We need the piece that joins a small gripper to a robot's wrist. Take the wrist face as datum. It is flat and has one of three patterns: four M6 on a 40 mm circle, four M6 on 50 mm or four M5 on 50 mm. Socket-head bolts go up from below, and their heads must not stand proud.

A 10 mm steel rod hangs on the axis. Its end stands 7 mm below the datum and has an M5 thread, 12 mm deep, for a countersunk M5 × 16 screw from above. A clamp slides on the rod and bolts up against this piece with two M5 screws 32 mm apart. It must fit in two directions, a quarter turn apart.

Load: 6.9 N sideways, 198 mm below the datum. Room: 75 mm across and 14 mm deep. Keep it light. 2,000 a year.

One disc has to take three bolt patterns and hold a rod square. The load is small: 6.9 × 0.198 = 1.4 N m. So the bolt heads set the size, and aluminium 6061 keeps it light.

The disc is 10 mm thick. A 6.4 mm counterbore buries an M6 head and leaves 3.6 mm under it. At 65 mm across, at least 1.5 mm of metal remains outside the counterbores on the 50 mm circle. The patterns start at 45°, 15° and 75°, which keeps the nearest bolt holes 12.6 mm apart between centres, so the 11 mm counterbores don't meet.

The rod stands in a 10 mm seat, 3 mm deep. I turn the disc and bore this seat in the same set-up as the clamp's face, so the two are square to each other. The countersink above lets the rod screw lie 0.2 mm under the wrist face. Four M5 threads on a 32 mm circle give the clamp its two directions.

The model, in CadQuery:

```python
"""Flange disc. The clamp's face lies on z = 0, and the wrist face on z = DISC_T."""

import math
import cadquery as cq

ROD_SCREW = (11.2, 3.1, 3, 16)  # ISO 10642 M5: head diameter, head height, key, length
CLEAR = {3: 3.4, 4: 4.5, 5: 5.5, 6: 6.6}
SUNK_BELOW = 0.2
EDGE = 0.3  # broken edges and lead-ins
DISC_D, DISC_T, DISC_EDGE = 65, 10, 0.5
BOLT_CIRCLES = [(40, 6, 45), (50, 6, 15), (50, 5, 75)]  # diameter, screw, angle of the first hole
COUNTERBORE = {5: (10, 5.4), 6: (11, 6.4)}  # diameter, depth
CLAMP_TAPS = 4  # M5, for the clamp either way round
ROD_D = 10
SEAT_DEPTH = 3
FOOT_PITCH = 32


def polar(radius, degrees):
    return radius * math.cos(math.radians(degrees)), radius * math.sin(math.radians(degrees))


def bolt_holes():
    """Place and screw size of every robot bolt hole in the disc."""
    return [(polar(circle / 2, first + 90 * k), size) for circle, size, first in BOLT_CIRCLES for k in range(4)]


clamp_face = cq.Workplane(cq.Plane(origin=(0, 0, 0), xDir=(1, 0, 0), normal=(0, 0, -1)))  # its y runs along -Y

disc = (
    cq.Workplane("XY")
    .circle(DISC_D / 2)
    .extrude(DISC_T)
    .edges("%CIRCLE")
    .chamfer(DISC_EDGE)
    .copyWorkplane(clamp_face)
    .pushPoints([(0, 0)])
    .hole(ROD_D, SEAT_DEPTH)
    .faces("<Z")
    .edges(cq.selectors.RadiusNthSelector(0))
    .chamfer(EDGE)
)

for (x, y), size in bolt_holes():
    disc = disc.copyWorkplane(clamp_face).pushPoints([(x, -y)]).cboreHole(CLEAR[size], *COUNTERBORE[size])

disc = (
    disc.copyWorkplane(cq.Workplane("XY", origin=(0, 0, DISC_T)))
    .pushPoints([(0, 0)])  # the rod screw lies under the robot face
    .cskHole(CLEAR[5], ROD_SCREW[0] + 2 * SUNK_BELOW, 90)
    .polarArray(FOOT_PITCH / 2, 0, 360, CLAMP_TAPS)
    .hole(5)
)

result = disc
```
